This plate carries a robot's control units and lies on a metal pan. Datum: robot centre, x rearward, y across. Room: x 73 to 444, y ±228 mm.

The pan has 4.5 mm holes at (90, ±210), (165, ±210) and (430, ±118), and 7 mm holes under the main controller's four screws. Posts of 12.7 mm come down to the pan at (160, ±180).

Units have 4 mm feet and M3 × 10 screws, at:
- speed controllers: y −210 and −150 at x 206, 258, 310, 362, 414; y 28 and 88 at the first four x
- distribution board: x 202, 418; y −105, −15
- main controller: x 229, 421; y 142, 202
- breakout: (111, −44), (111, 84)
- converter: (111, −161), (111, −99)

The main controller's case is on battery minus; the pan must stay isolated. Units weigh 3.0 kg; shocks reach 10 g. One a year.

Isolation decides the material. On a metal plate the main controller would need insulating bushes at every screw; polycarbonate needs none and does not shatter in a ram. I rout it from 6.35 mm sheet, 364 × 444 mm with 8 mm corners, inside the room given.

The thickness suits the screws. An M3 × 10 passes 4 mm of foot and goes 6 mm into the plate, so its tip stops 0.35 mm above the pan. Sheet 5% thin and a screw 0.29 mm long would use that up, so it is the pan's 7 mm holes that keep the main controller's screws off the metal. The 30 unit holes are tapped M3 directly in the plastic, with 6 mm of thread and no nuts underneath, so a unit can be changed from above.

Six 4.5 mm holes match the pan. At 10 g the units and the plate's own 1.2 kg pull with about 415 N, or about 70 N at each. Two 18 mm holes clear the posts by 2.6 mm all round, so the plate need not locate on them.

The model, in FreeCAD:

```python
"""Electronics plate."""

import FreeCAD as App
import Part
from FreeCAD import Vector

SIDES = (-1, 1)  # near, far
PLATE = 6.35
CLEAR = {3: 3.4, 4: 4.5, 5: 5.5, 6: 6.6}
CROSS_X = 160
PAN_Y = 224
HANGER_Y = 180
HANGERS = [(sx * CROSS_X, sy * HANGER_Y) for sx in SIDES for sy in SIDES]
SHELF_X = (76, 440)
SHELF_Y = PAN_Y - 2
SHELF_BOLTS = [(x, s * 210) for x in (90, 165) for s in SIDES] + [(430, s * 118) for s in SIDES]
CONTROLLER = ((-30, 0), (30, 0))
DISTRIBUTION = tuple((sx * 108, sy * 45) for sx in SIDES for sy in SIDES)
CRIO = tuple((sx * 96, sy * 30) for sx in SIDES for sy in SIDES)
BREAKOUT = ((-64, 0), (64, 0))
CONVERTER = ((-31, 0), (31, 0))
CONTROLLER_X = [206 + 52 * k for k in range(5)]
MECHANISM_ROW, DRIVE_ROW = -180, 58
DISTRIBUTION_AT, CRIO_AT, BREAKOUT_AT, CONVERTER_AT = (310, -60), (325, 172), (111, 20), (111, -130)


def outline(front, rear, side, thickness, corner):
    box = Part.makeBox(rear - front, 2 * side, thickness, Vector(front, -side, 0))
    uprights = [e for e in box.Edges if e.BoundBox.ZLength > thickness / 2]
    return box.makeFillet(corner, uprights)


def plate(blank, thickness, holes):
    """A flat piece on z = 0. holes: (diameter, centres)."""
    drills = [
        Part.makeCylinder(d / 2, thickness + 2, Vector(x, y, -1))
        for d, centres in holes
        for x, y in centres
    ]
    return blank.cut(drills)


def spots(centre, points, turn=0):
    """A unit's screw holes on the plate that carries it."""
    rotation = App.Rotation(Vector(0, 0, 1), turn)
    turned = [rotation.multVec(Vector(x, y, 0)) for x, y in points]
    return [(centre[0] + p.x, centre[1] + p.y) for p in turned]


SHELF_UNITS = [(CONTROLLER, (x, MECHANISM_ROW), -90) for x in CONTROLLER_X] + [(CONTROLLER, (x, DRIVE_ROW), 90) for x in CONTROLLER_X[:4]]
SHELF_UNITS += [(DISTRIBUTION, DISTRIBUTION_AT, 0), (CRIO, CRIO_AT, 0), (BREAKOUT, BREAKOUT_AT, 90), (CONVERTER, CONVERTER_AT, 90)]
SHELF_TAPS = [p for ears, at, turn in SHELF_UNITS for p in spots(at, ears, turn)]


def make_electronics_plate():
    front, rear = SHELF_X
    blank = outline(front, rear, SHELF_Y, PLATE, 8)
    return plate(blank, PLATE, [(3, SHELF_TAPS), (CLEAR[4], SHELF_BOLTS), (18, HANGERS[2:])])


result = make_electronics_plate()
Part.show(result)
```
